Design the propeller that turns clockwise, seen from above, on a 68 g toy quadcopter. Two go on each craft, 100,000 a year.

It hangs under a motor. From the can's lower face, on the shaft's axis: a bush stands out 0.3 mm, and the 1.0 mm plain shaft ends 4.5 mm down. A guard stands 25.4 mm from the axis, level with the blades, and bends inward when it is bumped.

Each rotor must lift 17 g in hover, at about 0.8 mN m. At full throttle and 3.7 V it turns at 33,500 rpm and lifts 24 g. Lift pushes the propeller up toward the motor.

Users replace it by hand without tools, and it will hit furniture and fingers.

It will hit things, so I mould it in polypropylene, which bends where a stiffer plastic would snap. Two blades of 22 mm radius leave 3.4 mm to the guard.

The pitch is 32 mm: about 13 degrees at the tip, held to 36 degrees near the root. Edges are 0.5 mm thick, so the thin blades fill. At 33,500 rpm a blade of 0.08 g, centred 12 mm out, pulls with 12 N. Over 2.8 mm² at the hub that is about 4 MPa, which is low for PP.

The bore is a hexagon, 0.95 mm across flats. Its flats grip the 1.0 mm shaft while the corners stay clear of it, so the fit depends less on tolerance than a round hole would. It is blind, so the shaft's end sets the height and leaves 0.3 mm to the bush. Lift presses the hub on, so friction is enough and it still pulls off by hand.

Each blade has a raised letter B on its flat underside, 2 mm high and 0.1 mm proud; one on both blades keeps the balance. Without it, nothing would tell the propeller from its mirror image, which the craft's other two rotors carry in the same colour. On the wrong motor it would push its corner of the craft down and itself off the shaft. A new one goes where a B came off, or diagonally across the craft from the other B. The letter's walls run along the shaft, as the mould opens, so they don't catch in it.

The part in CadQuery (millimetres):

```python
"""Propeller B, which turns clockwise seen from above.

Z points up toward the motor, and z = 0 lies on the shaft's axis, 3.4 mm below the can's lower face.
MOTOR_Z (that face) and PROP_Z (this origin) are heights on the whole craft.
"""

import math
import cadquery as cq

MOTOR_Z = 57.8
SHAFT_D = 1
SHAFT_L = 4.5
PROP_Z, PROP_HUB_D, PROP_TOP, PROP_NOSE = 54.4, 4.2, 2.8, 2.3
PROP_BORE = 0.95  # across the flats of a hexagon, into which the 1 mm shaft beds
PROP_PITCH = 32
BLADE_EDGE = 0.5  # edges and blades are thick enough to fill
BLADE = [(1.2, 2.8, 1.1), (4.5, 4.4, 1), (8, 5.8, 0.95), (12, 6.6, 0.9), (16, 6.8, 0.9), (19.5, 5.8, 0.9), (21.3, 4, 0.85), (22, 2.2, 0.8)]  # 3.4 inside the guard
MARK_T = 0.1  # a B stands out this far under each blade, and tells the propeller from its mirror image
MARK = [(13.3, -1), (14.7, -1), (14.7, -0.2), (14.5, 0), (14.7, 0.2), (14.7, 1), (13.3, 1)]  # its halves are alike, so it reads from below
MARK_R = 0.5
MARK_EYES, MARK_EYE = [(14, -0.4), (14, 0.4)], (0.7, 0.45)


def blade_station(radius, hand):
    """The plane of a blade section: its x runs along the chord, toward the leading edge of an anticlockwise blade."""
    angle = hand * min(math.atan(PROP_PITCH / (2 * math.pi * radius)), math.radians(36))
    return cq.Plane(origin=(radius, 0, 0), xDir=(0, math.cos(angle), math.sin(angle)), normal=(1, 0, 0))


hand = -1

sections = []
for radius, chord, thick in BLADE:
    section = (
        cq.Workplane(blade_station(radius, hand))
        .moveTo(-chord / 2, BLADE_EDGE / 2)
        .lineTo(-chord / 2, -BLADE_EDGE / 2)
        .lineTo(chord / 2, -BLADE_EDGE / 2)
        .lineTo(chord / 2, BLADE_EDGE / 2)
        .threePointArc((0, thick - BLADE_EDGE / 2), (-chord / 2, BLADE_EDGE / 2))
        .close()
    )
    sections.append(section.val())
blade = cq.Workplane(obj=cq.Solid.makeLoft(sections))

letter = (
    cq.Sketch()
    .polygon(MARK + MARK[:1])
    .vertices(">X and (>Y or <Y)")
    .fillet(MARK_R)
    .reset()
    .push(MARK_EYES)
    .rect(*MARK_EYE, mode="s")
    .reset()
)
mark = (
    cq.Workplane("XY", origin=(0, 0, -2))
    .placeSketch(letter)
    .extrude(4)
    .intersect(blade.translate((0, 0, -MARK_T)))  # follows the blade's twist, with walls along the mould's pull
)
blade = blade.union(mark)

hub = (
    cq.Workplane("XY", origin=(0, 0, -PROP_NOSE))
    .circle(PROP_HUB_D / 2)
    .extrude(PROP_NOSE + PROP_TOP)
    .rotate((0, 0, 0), (0, 0, 1), 90)
    .faces("<Z")
    .edges()
    .fillet(0.9)
)

bore_z = MOTOR_Z - SHAFT_L - PROP_Z
bore = (
    cq.Workplane("XY", origin=(0, 0, bore_z))
    .polygon(6, PROP_BORE / math.cos(math.radians(30)))
    .extrude(PROP_TOP - bore_z)
)

lead_in_r = SHAFT_D / 2 + 0.2
lead_in = cq.Workplane(
    obj=cq.Solid.makeCone(
        lead_in_r - 0.4 * math.tan(math.radians(35)),
        lead_in_r,
        0.4,
        cq.Vector(0, 0, PROP_TOP - 0.4),
        cq.Vector(0, 0, 1),
    )
).rotate((0, 0, 0), (0, 0, 1), 45)  # keeps the seam off the hexagon's corners

result = (
    hub.union(blade)
    .union(blade.rotate((0, 0, 0), (0, 0, 1), 180))
    .cut(bore)
    .cut(lead_in)
)
```
